When a varistor wears out it warms, and that heat must melt a solder joint that disconnects it. Design the conductor between the varistor's face and that joint. One a plug-in unit, 240,000 a year.

Sizes count from the varistor's centre (ahead, up) and from the near face of a 0.9 mm plastic partition (right).
- Varistor: 41 mm long, 35 mm high, 3 mm thick, left of the partition, with your part between them. Its opposite face is at earth potential; the pack is later sealed in resin, which ends 28.7 mm ahead.
- Partition slot: 21.5 to 28.6 mm ahead, 10.1 to 11 mm up.
- Contact leaf: 4.6 mm wide, 1.1 to 5.7 mm right, its underside 11 mm up, ending 28.4 mm ahead. Tin-bismuth solder, melting at 138 °C, joins it.
- A push rod 1.4 mm wide, 2.1 to 5.1 mm right, must reach the leaf's underside 25.05 mm ahead. It presses with 6.5 N until the joint melts.
- Surge: 6.25 kA (10/350 µs).

Heat and surge current take the same road here, so the part is copper throughout, in one piece. It is stamped and bent from 0.5 mm strip and tinned for soldering.

A plate of 37 x 31 mm covers most of the varistor and gathers its current and heat. It stops 2 mm short of the edge. With the 3 mm thickness and a like margin on the earth side, the path round the rim is 7 mm. Only the 7 mm wide ear that leads out crosses this margin, and there the resin has to insulate.

The ear becomes a tab 6.7 mm wide, bent at right angles through the partition to lie under the leaf. 

The push rod must reach the middle of the joint, as a push at one end would peel the solder. A slot 2.2 mm wide therefore makes the tab a fork. About 4.6 × 6.7 − 3.9 × 2.2 = 22 mm² of joint remains, and 6.5 N loads it with only 0.3 MPa.

The model, in FreeCAD:

```python
"""Inner electrode.

x runs right, with the partition's near face at 1.5. Ahead is -y, with the varistor's centre at y = -38.5.
z runs up from that centre.
"""

import FreeCAD as App
import Part
from FreeCAD import Vector

SIDE = 7.35
PARTITION = (1.5, 2.4)
DISC_L = 41
DISC_H = 35
DISC_Y = -38.5
DISC_RIM = 2
PLATE_R = 1.5
FOIL_T, FOIL_R, EAR_Z, TAB_Y = 0.5, 0.5, (3, 10), (-66.9, -60.2)
NEAR_X = PARTITION[0] - FOIL_T / 2
ARM_X = (2.6, 7.2)
ARM_Z = 11
JOINT_Y, NOTCH_W, NOTCH_X = sum(TAB_Y) / 2, 2.2, 3.3


def about(middle, size):
    return middle - size / 2, middle + size / 2


def block(xs, ys, zs):
    """Box between the given limits along each axis."""
    return Part.makeBox(xs[1] - xs[0], ys[1] - ys[0], zs[1] - zs[0], Vector(xs[0], ys[0], zs[0]))


def strip(path, t, r, start, end):
    """Sheet of thickness t along a centre line, bent to the inside radius r."""
    # The centre line has one right-angled bend; its points are (z, x)
    a, b, c = [Vector(x, start, z) for z, x in path]
    u = (a - b).normalize()
    v = (c - b).normalize()
    centre = b + (u + v) * (r + t / 2)
    diagonal = (u + v).normalize()

    def bend(radius):
        return centre - v * radius, centre - diagonal * radius, centre - u * radius

    in_a, in_mid, in_c = bend(r)
    out_a, out_mid, out_c = bend(r + t)
    end_a = (a + v * (t / 2), a - v * (t / 2))
    end_c = (c + u * (t / 2), c - u * (t / 2))
    section = Part.Wire([
        Part.LineSegment(end_a[0], in_a).toShape(),
        Part.Arc(in_a, in_mid, in_c).toShape(),
        Part.LineSegment(in_c, end_c[0]).toShape(),
        Part.LineSegment(end_c[0], end_c[1]).toShape(),
        Part.LineSegment(end_c[1], out_c).toShape(),
        Part.Arc(out_c, out_mid, out_a).toShape(),
        Part.LineSegment(out_a, end_a[1]).toShape(),
        Part.LineSegment(end_a[1], end_a[0]).toShape(),
    ])
    return Part.Face(section).extrude(Vector(0, end - start, 0))


def electrode_plate(x, t):
    plate = block(about(x, t), about(DISC_Y, DISC_L - 2 * DISC_RIM), about(0, DISC_H - 2 * DISC_RIM))
    corners = [e for e in plate.Edges if abs(e.BoundBox.XLength - t) < 0.01]
    return plate.makeFillet(PLATE_R, corners)


def tab_path(x):
    return [(EAR_Z[0], x), (ARM_Z - FOIL_T / 2, x), (ARM_Z - FOIL_T / 2, ARM_X[1])]  # (z, x)


x = NEAR_X

plate = electrode_plate(x, FOIL_T)
ear = block(about(x, FOIL_T), (TAB_Y[1], DISC_Y), EAR_Z)
tab = strip(tab_path(x), FOIL_T, FOIL_R, *TAB_Y)
notch = block((NOTCH_X, SIDE), about(JOINT_Y, NOTCH_W), about(ARM_Z, 2))

result = plate.fuse([ear, tab]).cut(notch).removeSplitter()
Part.show(result)
```
